The magnets of our eight-pole servo rotor need a body between them and the shaft. Two identical bodies sit end to end and together fill 38 mm of shaft.

From the shaft's axis: the seat is 18.023 to 18.031 mm in diameter. One key, 5 mm wide, runs under both bodies, with its top 11 mm from the axis. It should keep each body's poles within 3 electrical degrees of their true place. Each body carries eight magnets, 19 mm long, 14 mm wide and 3.75 mm thick, with flat undersides. Over their crowns the rotor must measure 45.5 mm.

Torque is 2.8 N m for each body at peak, reversing constantly. At 6,000 rpm each magnet pulls outward with 53 N, which its glue and an outer band share. The body also carries the magnets' flux. That makes 24,000 pieces a year.

The section is the same from end to end, and the field in it hardly changes, so it needs no thin sheets. Pressed and sintered iron powder gives the whole outline and the keyway in one stroke. Only the bore and its chamfers are turned.

Length is 19 mm, half the stack and one magnet. The bore is 18 mm H7, which makes it 0.005 to 0.031 mm tight. At the mean it holds some 60 N m against 2.8, so the body doesn't rock on its key; only the loosest fits may lean on it.

The keyway can therefore stay as sintered, 5.2 mm wide. Its 0.1 mm of play a side, 10 mm from the axis, lets the poles stray 0.57 degrees, or 2.3 electrical degrees. Its floor at 11.3 mm clears the key's top.

Eight flats 19 mm from the axis set the crowns at 19 + 3.75 = 22.75 mm. Each flat is 14.2 mm wide, between low ribs that space the magnets while the glue sets.

The model, in build123d:

```python
"""Rotor core."""

from build123d import *

KEY_W = 5
LEAD_IN = 0.5
STACK_L = 38
POLES, STACKS = 8, 2
CORE_L = STACK_L / STACKS
CORE_D, CORE_BORE, MAGNET_SEAT = 42, 18, 19
CORE_KEY_PLAY = 0.2
CORE_KEYWAY_TO = 11.3
MAGNET_W = 14
MAGNET_T = 3.75


def core_keyway():
    with BuildSketch() as s:
        RectangleRounded(CORE_KEYWAY_TO, KEY_W + CORE_KEY_PLAY, 0.5, align=(Align.MIN, Align.CENTER))
    return s.sketch


def rotor_core_outline():
    """A shallow seat for each magnet, between ribs that space the poles."""
    with BuildSketch() as s:
        Circle(CORE_D / 2)
        with PolarLocations(MAGNET_SEAT, POLES):
            Rectangle(MAGNET_T, MAGNET_W + 0.2, align=(Align.MIN, Align.CENTER), mode=Mode.SUBTRACT)
    return s.sketch


with BuildPart() as core:
    extrude(rotor_core_outline(), amount=CORE_L)
    with Locations((0, 0, CORE_L)):
        Hole(CORE_BORE / 2)
    chamfer(core.edges().filter_by(GeomType.CIRCLE).filter_by(lambda e: abs(e.radius - CORE_BORE / 2) < 0.01), LEAD_IN)
    extrude(core_keyway(), amount=CORE_L, mode=Mode.SUBTRACT)

result = core.part
```
